Two of these posts stand in the middle of a console's frame, one each side. They join the base to the top plate and carry shelves and a removable side cover. Heights are from the post's foot.

- Base plate at 0 and top plate at 632 mm, each with a 9 mm hole on the post's axis.
- Shelf flanges lie against the inner face, and a sheet side frame against the outer one, 20 mm apart. M5 screws pass through frame, post and shelf at 242 and 462 mm.
- At 595 mm an M5 screw holds the side frame to the post alone.
- The side cover slides forward onto two 6 mm round pegs at 100 and 510 mm. They point aft on the post's axis and stand 10 mm proud.
- Load: 500 N along the post.
- Dry interior; 300 posts a year.

Everything this post meets lies on flat faces or on its axis, so square bar does the job with only saw cuts and holes. The 20 mm between shelf and side frame sets one side of the section, and a square makes it stock material: aluminium 6061-T6, cut to 632 mm.

Strength is no issue. With pinned ends the bar buckles at π² × 69,000 × 13,333 / 632² = 22.7 kN, against 500 N. The section is needed for the threads: an M8 in each end, 20 mm deep, leaves 6 mm of metal on every side.

The shelf screws pass through 5.5 mm clearance holes, and the hole at 595 mm is tapped M5. The peg holes run right through fore and aft at 5.98 mm, so that 30 mm dowels press in over the full 20 mm and leave 10 mm for the cover. The cross holes lie clear of both end threads. One drilling jig locates every hole from the foot.

CAD program (FreeCAD, mm):

```python
"""Middle upright. Its foot lies at z = 90, so a height from the foot is z - 90."""

import FreeCAD as App
import Part
from FreeCAD import Vector

UP = Vector(0, 0, 1)
DOWN = Vector(0, 0, -1)
AFT = Vector(1, 0, 0)
NEAR = Vector(0, -1, 0)
PITCH = {3: 0.5, 4: 0.7, 5: 0.8, 6: 1, 8: 1.25, 10: 1.5, 12: 1.75}
CLEAR = {3: 3.4, 4: 4.5, 5: 5.5, 6: 6.6, 8: 9, 12: 13}
DOWEL_FIT = 0.02
BASE_Z = 86
BASE_T = 4
FLOOR_Z = BASE_Z + BASE_T
POST = 20
TOP_Z = 722
SHELF_Z = (350, 570)
SHELF_SCREW_Z = [z - 18 for z in SHELF_Z]
FRAME_SCREW_Z = 685
PEG_Z = (190, 600)
PEG_D = 6


def bore(shape, points, way, d, depth):
    """Holes whose mouths lie at the points and look along way."""
    return shape.cut([Part.makeCylinder(d / 2, depth, Vector(*p), way * -1) for p in points])


def tapped(shape, points, way, d, depth):
    """Blind tapped holes: the core hole runs two pitches past the thread."""
    shape = bore(shape, points, way, d, depth)
    return bore(shape, points, way, round(d - PITCH[d] + 0.001, 1), depth + 2 * PITCH[d])


post = Part.makeBox(POST, POST, TOP_Z - FLOOR_Z, Vector(-POST / 2, -POST / 2, FLOOR_Z))
post = tapped(post, [(0, 0, FLOOR_Z)], DOWN, 8, 20)
post = tapped(post, [(0, 0, TOP_Z)], UP, 8, 20)
post = bore(post, [(0, -POST / 2, z) for z in SHELF_SCREW_Z], NEAR, CLEAR[5], POST)
post = bore(post, [(0, -POST / 2, FRAME_SCREW_Z)], NEAR, 5, POST)
post = bore(post, [(POST / 2, 0, z) for z in PEG_Z], AFT, PEG_D - DOWEL_FIT, POST)

result = post
Part.show(result)
```
